Along a robot arm, five split clamps hold the hose conduit, and this part is the half that stands on the arm. The conduit's axis runs 85 mm above a flat seat of at least 80 by 38 mm, the short side along the conduit; a slit rubber insert, 112 mm outside and 32 mm wide, must be squeezed between this half and a cap, 155 mm outside, whose two M6 screws come down 66 mm to either side of the axis. Each clamp restrains about 5 kg of hose at up to 5 g, so 250 N in any direction, in coolant mist, and 5,000 halves are used every year.

Five a robot makes 5,000 a year, enough to pay for a permanent mould, so this half is gravity die-cast in A356. The mould parts across the middle of the ring's width, and the faces taper both ways from there.

The half ring is 32 mm wide and 21.5 mm thick, which leaves solid metal for the cap's M6 threads. It ends 0.5 mm short of the conduit's axis, so the screws pull on the rubber before metal meets metal.

Below the ring a foot runs down to a sole about 78 mm wide, milled flat at 85 mm. Two M8 screws, 40 mm apart, hold it. Their heads are sunk from inside the ring, on seats 13 mm above the sole, and the insert covers them. A pull of 250 N along the conduit, at 85 mm, gives 21 N m. The screws stand 15 mm from the sole's edge, so each takes about 700 N.

The model, in FreeCAD:

```python
"""Ring foot. The conduit's axis is z, with the origin at the middle of the ring's width; y points away from the seat, which lies at y = -85."""

import math
import FreeCAD as App
import Part
from FreeCAD import Vector

SMALL_STOCK = 2.5


def outline(corners):
    """A flat face in the xz plane through corners (radius, height) or (radius, height, fillet)."""
    points, arcs = [Vector(c[0], 0, c[1]) for c in corners], []
    for k, (corner, p) in enumerate(zip(corners, points)):
        if len(corner) == 2:
            arcs.append((p,))
            continue
        a = (points[k - 1] - p).normalize()
        b = (points[(k + 1) % len(points)] - p).normalize()
        half, radius = a.getAngle(b) / 2, corner[2]
        back = radius / math.tan(half)
        middle = p + (a + b).normalize() * (radius / math.sin(half) - radius)
        arcs.append((p + a * back, middle, p + b * back))
    edges = []
    for this, following in zip(arcs, arcs[1:] + arcs[:1]):
        if len(this) == 3:
            edges.append(Part.Arc(*this).toShape())
        edges.append(Part.LineSegment(this[-1], following[0]).toShape())
    return Part.Face(Part.Wire(edges))


RING_OUTER, RING_BORE, RING_WIDTH = 155, 112, 32
RING_FOOT, RING_FOOT_WIDTH = 85, 76
RING_SPLIT = 0.5  # each half ends short of the middle, so that the screws draw the ring shut


def ring_profile():
    r, bore, half = RING_OUTER / 2, RING_BORE / 2, RING_WIDTH / 2
    return [(bore, 0), (bore + 0.7, -half, 2), (r - 0.7, -half, 7), (r, 0), (r - 0.7, half, 7), (bore + 0.7, half, 2)]


def foot(inset, z):
    half, sole = RING_FOOT_WIDTH / 2, -RING_FOOT - SMALL_STOCK
    corners = [(-half + inset, sole + inset), (half - inset, sole + inset), (half + 12 - inset, -50), (20, -62), (-20, -62), (-half - 12 + inset, -50)]
    return Part.makePolygon([Vector(x, y, z) for x, y in corners + corners[:1]])


def ring_foot_casting():
    ring = outline(ring_profile()).revolve(Vector(0, 0, 0), Vector(0, 0, 1), 360)
    sections = [foot(0.7, -RING_WIDTH / 2 + 1), foot(0, 0), foot(0.7, RING_WIDTH / 2 - 1)]
    saddle = ring.fuse(Part.makeLoft(sections, True, True))
    corners = [(-RING_SPLIT, 0), (-RING_SPLIT - 0.8, 20), (100, 20), (100, -20), (-RING_SPLIT - 0.8, -20)]
    split = Part.makePolygon([Vector(-100, y, z) for y, z in corners + corners[:1]])
    return saddle.cut(Part.Face(split).extrude(Vector(200, 0, 0))).removeSplitter()


def ring_foot_cuts():
    # sole
    cuts = [Part.makeBox(100, SMALL_STOCK + 0.5, 52, Vector(-50, -RING_FOOT - SMALL_STOCK - 0.5, -26))]

    # seats and holes for M8
    grip = 13
    seat = -RING_FOOT + grip
    for x in (-20, 20):
        counterbore = Part.makeCylinder(15 / 2, 24.5, Vector(x, seat, 0), Vector(0, 1, 0))
        clearance = Part.makeCylinder(9 / 2, grip + 1.5, Vector(x, seat + 0.5, 0), Vector(0, -1, 0))
        cuts.append(counterbore.fuse(clearance))

    # M6
    r, pitch, thread, depth = 3, 1, 16, 18
    core = r - pitch / 2
    tip = core / math.tan(math.radians(140 / 2))
    corners = [(0, -depth - tip), (core, -depth), (core, -thread), (r, -thread), (r, 0.5), (0, 0.5)]
    profile = Part.makePolygon([Vector(u, v - RING_SPLIT, 0) for u, v in corners + corners[:1]])
    tapped = Part.Face(profile).revolve(Vector(0, 0, 0), Vector(0, 1, 0), 360)
    cuts += [tapped.translated(Vector(x, 0, 0)) for x in (-66, 66)]
    return cuts


def make_ring_foot():
    part = ring_foot_casting()
    for tool in ring_foot_cuts():
        part = part.cut(tool)
    return part


result = make_ring_foot()
Part.show(result)
```
